A toy's head sits on a coil spring so that it can bend away from a hand. The stem joins the two. Heights are from the top end of the spring.

- Spring: 1.8 mm wire, 9.8 mm mean diameter, 3 mm pitch, right-handed, plain end. The stem may reach at most 8.5 mm into it, so that six coils stay free. No glue.
- Head core: turns freely on the stem. Its bore is 26 mm long from a height of 2 mm, and narrows upward from 6.3 to 5.8 mm. A 0.3 mm chamfer opens its mouth to 6.9 mm. Round the mouth hangs the core's skirt, about 36 mm across inside, down to 7 mm below the spring's top end.
- A 2.6 × 8 tapping screw with a 7 mm washer head keeps the core on, with a little end play. The stem must be held still while this screw is driven, which is done before the stem goes onto the spring.
- Loads: 0.7 N m of bending from the spring, and a 70 N pull on the head for a moment, in any direction, at a height of 17 mm.
- Yearly need: 300,000.

The spring itself can serve as a screw. A spigot 8.4 mm long carries a round thread that matches its wire and pitch, and the coils grip it tightly up to a 12 mm collar. The thread is flattened on two sides, where the mould's slides part.

Above the 2 mm collar stands the journal. It tapers from 6.1 to 5.6 mm, which is the draft it needs, and follows the core's bore with 0.1 mm play all round. It ends 0.3 mm above the core, so the washer head never clamps the head.

PA6 is tough and slides well. At the journal's root, 6.1 mm outside and about 3.2 inside, a sideways pull of 70 N × 15 mm gives 1,050/21 = 50 MPa. That is close to the yield of moist PA6, so it has to be tested. The sum leaves out the corner there. A sharp one, which a mould rounds by 0.1 mm at most, would raise the stress to about three times that. A 0.3 mm radius holds it to about twice; the chamfer at the bore's mouth clears it. That peak is still past yield, though only close to the surface, so the test has to be made on moulded stems with this corner.

A core pin hollows the stem from below, so the walls cool evenly. The top 9 mm is the 2.15 mm pilot for the screw. Flats 10.4 mm apart on the collar hold the stem for the screwdriver. The core's skirt shuts out a spanner from the side, so a socket with a 10.4 mm slot goes up over the bare spigot from below.

The model, in FreeCAD:

```python
"""Stem. The flats on its collar hold it while the head's screw is driven."""

import math
import FreeCAD as App
import Part
from FreeCAD import Vector

PILOT_D = 2.15
PRESS = 0.05
PLAY = 0.1
COLLAR_FLATS = 10.4
STEM_WIRE, STEM_COIL_R, STEM_PITCH, STEM_COILS = 1.8, 4.9, 3, 11
SPRING_FROM = 5
STEM_SPIGOT = 8.4
THREAD_DEEP = 0.45
JOURNAL_D = 5.6
JOURNAL_LONG = 26
STEM_AT = SPRING_FROM + STEM_COILS * STEM_PITCH + STEM_WIRE
CORE_AT = STEM_AT + 2


def rise(length, angle):
    return abs(length) * math.tan(math.radians(angle))


def turned(profile):
    """A profile of (radius, z) revolved about an upright axis."""
    points = [Vector(r, 0, z) for r, z in profile]
    face = Part.Face(Part.makePolygon(points + points[:1]))
    return face.revolve(Vector(0, 0, 0), Vector(0, 0, 1), 360)


def centred_box(x, y, z):
    return Part.makeBox(x, y, z, Vector(-x / 2, -y / 2, -z / 2))


def boss(d, tip, root, taper=0.6):
    """d across at its tip, with draft toward its root."""
    return turned([(0, tip), (d / 2, tip), (d / 2 + rise(root - tip, taper), root), (0, root)])


def pilot(mouth, end, d=PILOT_D):
    """The cored hole for a tapping screw, with draft."""
    r = d / 2
    return turned([(0, mouth), (r + 0.3, mouth), (r, mouth + math.copysign(0.3, end - mouth)), (r - rise(end - mouth, 0.55), end), (0, end)])


def helix_turns(wire, radius, start, count):
    """Turns of the stem's coil, each from +X round to +X."""
    path = Part.Wire(Part.makeHelix(STEM_PITCH, STEM_PITCH, radius).Edges)
    tangent = Vector(0, 2 * math.pi * radius, STEM_PITCH)
    section = Part.Wire(Part.makeCircle(wire / 2, Vector(radius, 0, 0), tangent))
    turn = path.makePipeShell([section], True, True)
    return [turn.translated(Vector(0, 0, start + k * STEM_PITCH)) for k in range(count)]


THREAD_R, SEAT_R = STEM_COIL_R - STEM_WIRE / 2, STEM_COIL_R + STEM_WIRE / 2 + 0.2


def threaded_spigot(way):
    """From a seat at z = 0, up or down. The spring screws tight into its round thread, which is flattened where the mould parts."""
    crest, tip, first = THREAD_R + THREAD_DEEP, way * STEM_SPIGOT, way * STEM_WIRE / 2 - (1 if way > 0 else 3) * STEM_PITCH
    spigot = turned([(0, 0), (crest, 0), (crest, tip - way * 0.8), (crest - 0.8, tip), (0, tip)])
    spigot = spigot.common(centred_box(2 * THREAD_R - 0.2, 2 * SEAT_R, 3 * STEM_SPIGOT))
    for turn in helix_turns(STEM_WIRE + PLAY, STEM_COIL_R + (PLAY + PRESS) / 2, first, 4):
        spigot = spigot.cut(turn)
    return spigot


collar = CORE_AT - STEM_AT
top = collar + JOURNAL_LONG + 0.3
stem = turned([(0, 0), (SEAT_R, 0), (SEAT_R, collar), (JOURNAL_D / 2 + rise(JOURNAL_LONG, 0.6), collar), (JOURNAL_D / 2, top - 0.3), (JOURNAL_D / 2 - 0.3, top), (0, top)])
root = [e for e in stem.Edges if isinstance(e.Curve, Part.Circle) and abs(e.CenterOfMass.z - collar) < 1e-4 and e.Curve.Radius < SEAT_R - 1]
stem = stem.makeFillet(0.3, root)  # the journal's root; the chamfer of the core's bore clears it
stem = stem.common(centred_box(3 * SEAT_R, COLLAR_FLATS, 3 * top))
stem = stem.fuse(threaded_spigot(-1)).removeSplitter()
stem = stem.cut(boss(2.8, top - 9, -STEM_SPIGOT)).cut(pilot(top, top - 9))

result = stem.removeSplitter()
Part.show(result)
```
